We need the wall between the splice bay and a patch bay of a fibre distribution box; 4,000 a year, one design for left and right. Datum: the back wall's inner face at mid-height, and the divider's patch-side face.

- Top and bottom walls: inner faces at ±149.8 mm. Their front edges are 88.8 from the back, but from 4.5 mm into the splice bay the bottom wall's is cut back to 84.05 for a door's hinge.
- Back wall: two pegs, 4 mm across and 0.7 high, at ±130, 9 mm into the patch bay.
- Four port plates, 130 x 29, on the patch side, each with two 6.4 latches 118 apart. Six adapters with 10.8 mm collars pass through behind each, in a row 97.3 long. The latches grip 3.52 mm, of which the painted plate takes 2.16.
- Shut doors: inner faces 89.4 from the back. They meet in a 2 mm gap, 3.5 to 5.5 mm to the splice side.
- Door latch: a finger 16 wide and 3.2 thick turns about an axis at mid-height, 14 mm into the patch bay. Its corners reach 21.1 mm, and it hooks outward at 81.2 from the back.

A cord may pull a plate with 50 N, and a door its latch with 50 N. Indoor use.

The latch grip leaves 1.36 mm for this wall, so it is 1.2 mm DC01 plus powder. It is turret punched, folded, spot welded into the box and coated with it.

Four plates fit as two by two. Windows of 104 x 25 let the adapters through and leave each plate 13 mm of seat at its ends and 2 mm along its sides. The rows are 33 mm apart, which leaves 8 mm of sheet between windows. Latch holes are punched 6.56, to be 6.4 once coated.

The latch finger sweeps 15.8 mm to each side where it crosses the sheet, so its slot is 37 long. It is 5.5 high, and its front edge is the catch.

The front flange, 13 wide, turns to the splice side and backs the gap between the doors. End tabs and rear flange are 15 wide, for the welding electrodes. The rear flange has 4.3 holes for the pegs, and each end has 0.15 mm of clearance, so the piece drops in and locates itself.

The model, in OpenSCAD:

```openscad
// Divider. x is the depth from the back wall's outer face, 1.2 mm behind the brief's datum;
// front flange and tabs point to the splice bay, the rear flange to the patch bay.

$fn = 96;

H = 302;
D = 90;
T = 1.2;  // sheet
R = 1.2;  // inside radius
COAT = 0.08;  // powder
BEND = T + R;
TAB = 15;  // end tabs, wide enough for a spot weld and its electrode
TAB_GAP = 0.15;
TAB_Z = [5, D - 8];
CORNER = 3;
FLANGE_W = 13;
FLANGE_L = 288;
HEEL_W = 15;  // rear flange, with room for the electrode that spot welds it to the back
PEG_HOLE = 4.3;
PEG_OFF = 9;
PEG_Y = 130;
DIVIDER_L = H - 2 * (T + TAB_GAP);
PLATE_Y = 67;
ROW_Z = [26, 59];
WINDOW_L = 104;
WINDOW_W = 25;
LATCH_CENTRES = 118;
PUSH_HOLE = 6.4;
LATCH_HOLE = PUSH_HOLE + 2 * COAT;  // holes have their standard sizes once coated
CATCH_Z = D - 7.5;
CATCH_SLOT = [37, 5.5];

half = DIVIDER_L / 2;
eps = 0.01;

plates = [for (z = ROW_Z, j = [-1, 1]) [z, j * PLATE_Y]];
latches = [for (p = plates, k = [-1, 1]) p + [0, k * LATCH_CENTRES / 2]];

// points of a quarter arc from angle a0 to a1
function arc(c, r, a0, a1) =
    let (n = $fn / 4)
    [for (i = [0:n]) let (a = a0 + (a1 - a0) * i / n) c + r * [cos(a), sin(a)]];

// profile in x and z, extruded along y
module along_y(length) {
    rotate([90, 0, 0])
        linear_extrude(length, center = true)
            children();
}

// profile in y and z, extruded along x
module along_x(x0, x1) {
    translate([x0, 0, 0])
        rotate([90, 0, 90])
            linear_extrude(x1 - x0)
                children();
}

// plate with the front flange
module front() {
    c = [D - BEND, BEND];
    difference() {
        along_y(FLANGE_L)
            polygon(concat(
                [[T + BEND, 0]],
                arc(c, BEND, -90, 0),
                [[D, FLANGE_W], [D - T, FLANGE_W]],
                arc(c, R, 0, -90),
                [[T + BEND, T]]
            ));
        // rounded flange corners
        along_x(D - T - eps, D + eps)
            for (m = [0, 1])
                mirror([m, 0])
                    translate([FLANGE_L / 2 - CORNER, FLANGE_W - CORNER])
                        difference() {
                            square(CORNER + eps);
                            circle(CORNER);
                        }
    }
}

// rear flange
module heel() {
    c = [T + BEND, T - BEND];
    along_y(FLANGE_L)
        polygon(concat(
            [[TAB, T]],
            arc(c, BEND, 90, 180),
            [[T, -HEEL_W], [2 * T, -HEEL_W]],
            arc(c, R, 180, 90),
            [[TAB, 0]]
        ));
}

// plate with the tabs at both ends
module tabs() {
    left = [-half + BEND, BEND];
    right = [half - BEND, BEND];
    along_x(TAB_Z[0], TAB_Z[1])
        polygon(concat(
            [[-half, TAB]],
            arc(left, BEND, 180, 270),
            arc(right, BEND, 270, 360),
            [[half, TAB], [half - T, TAB]],
            arc(right, R, 360, 270),
            arc(left, R, 270, 180),
            [[-half + T, TAB]]
        ));
}

module windows() {
    for (p = plates)
        translate(p)
            square([WINDOW_W, WINDOW_L], center = true);
}

module latch_holes() {
    for (p = latches)
        translate(p)
            circle(d = LATCH_HOLE);
}

module catch_slot() {
    translate([CATCH_Z - CATCH_SLOT[1] / 2, 0])
        square([CATCH_SLOT[1], CATCH_SLOT[0]], center = true);
}

module peg_holes() {
    along_x(T - eps, 2 * T + eps)
        for (y = [PEG_Y, -PEG_Y])
            translate([y, -PEG_OFF])
                circle(d = PEG_HOLE);
}

difference() {
    union() {
        front();
        heel();
        tabs();
    }
    translate([0, 0, -eps])
        linear_extrude(T + 2 * eps) {
            windows();
            latch_holes();
            catch_slot();
        }
    peg_holes();
}
```
